Two equal hydraulic cylinders work a play excavator's stick and bucket. Each needs a piston: 80 a year.

It runs in a honed steel bore of 40 mm at up to 20 bar, from either side, and must not touch the steel. It sits on the rod's 13.94 mm end, between a shoulder 19.94 across and an M12 nut, 28 mm apart. An O-ring of 1.5 mm cord already sits in the rod's end, and the piston is pushed over it toward the shoulder.

At full stroke the piston stops against the gland's bronze guide, which is bored 20 and 30 mm across, with 0.5 mm chamfers. The oil's way in, 5 mm wide, is centred only 3 mm before that guide, and must stay open so that the cylinder can start back.

The port beside the end stop shapes this piston. A boss 26 mm across and 6 high stands on the gland side and meets the guide first, so a 6 mm ring of space stays open in front of the 5 mm port. The stop sees 2,510 N on about 183 mm², or 14 MPa, which bronze bears.

The body is 39.7 mm across and 22 long, 0.15 clear of the bore all round. A groove 8 mm wide takes a 1.5 mm wear band, which keeps steel off steel. Beside it, a groove 4.15 wide, its floor 2.45 from the bore, squeezes a 3 mm O-ring by 18%, and seals both ways.

The bore is 14 mm, with a shallow cone at the boss end to lead it over the rod's O-ring.

It is turned from free-cutting bar. Grooves and bore are cut in one chucking, so that the seal runs true to the rod.

CAD program (FreeCAD, mm):

```python
"""Arm piston."""

import FreeCAD as App
import Part
from FreeCAD import Vector

RUN_PLAY = 0.06
RAM_BORE, RAM_ROD = 40, 20
CORD_GROOVE = 4.15
CORD_DEPTH = 2.45
PISTON_L, PISTON_BOSS, PISTON_BORE, PISTON_LAND, PISTON_PLAY = 22, 6, 14, 3, 0.3
BAND_W, BAND_T, BAND_AT = 8, 1.5, 11
SEAT_LEAD = (0.5, 1.5)


def turned(corners):
    points = [Vector(x, 0, z) for x, z in corners]
    face = Part.Face(Part.makePolygon(points + points[:1]))
    return face.revolve(Vector(0, 0, 0), Vector(0, 0, 1), 360)


def groove(floor, rim, start, width):
    return turned([(floor / 2, start), (rim / 2, start), (rim / 2, start + width), (floor / 2, start + width)])


def piston_line(bore, rod):
    r, neck = (bore - PISTON_PLAY) / 2, rod / 2 + 3
    return [(r - 1, 0), (r, 1), (r, PISTON_L - 1), (r - 1, PISTON_L), (neck, PISTON_L), (neck, PISTON_L + PISTON_BOSS)]


PISTON_MOUTH = [(PISTON_BORE / 2 + SEAT_LEAD[0], PISTON_L + PISTON_BOSS), (PISTON_BORE / 2, PISTON_L + PISTON_BOSS - SEAT_LEAD[1])]

disc = turned([(PISTON_BORE / 2, 0), *piston_line(RAM_BORE, RAM_ROD), *PISTON_MOUTH])
disc = disc.cut(groove(RAM_BORE - 2 * CORD_DEPTH, RAM_BORE, PISTON_LAND, CORD_GROOVE))
disc = disc.cut(groove(RAM_BORE - 2 * BAND_T - RUN_PLAY, RAM_BORE, BAND_AT, BAND_W))

result = disc
Part.show(result)
```
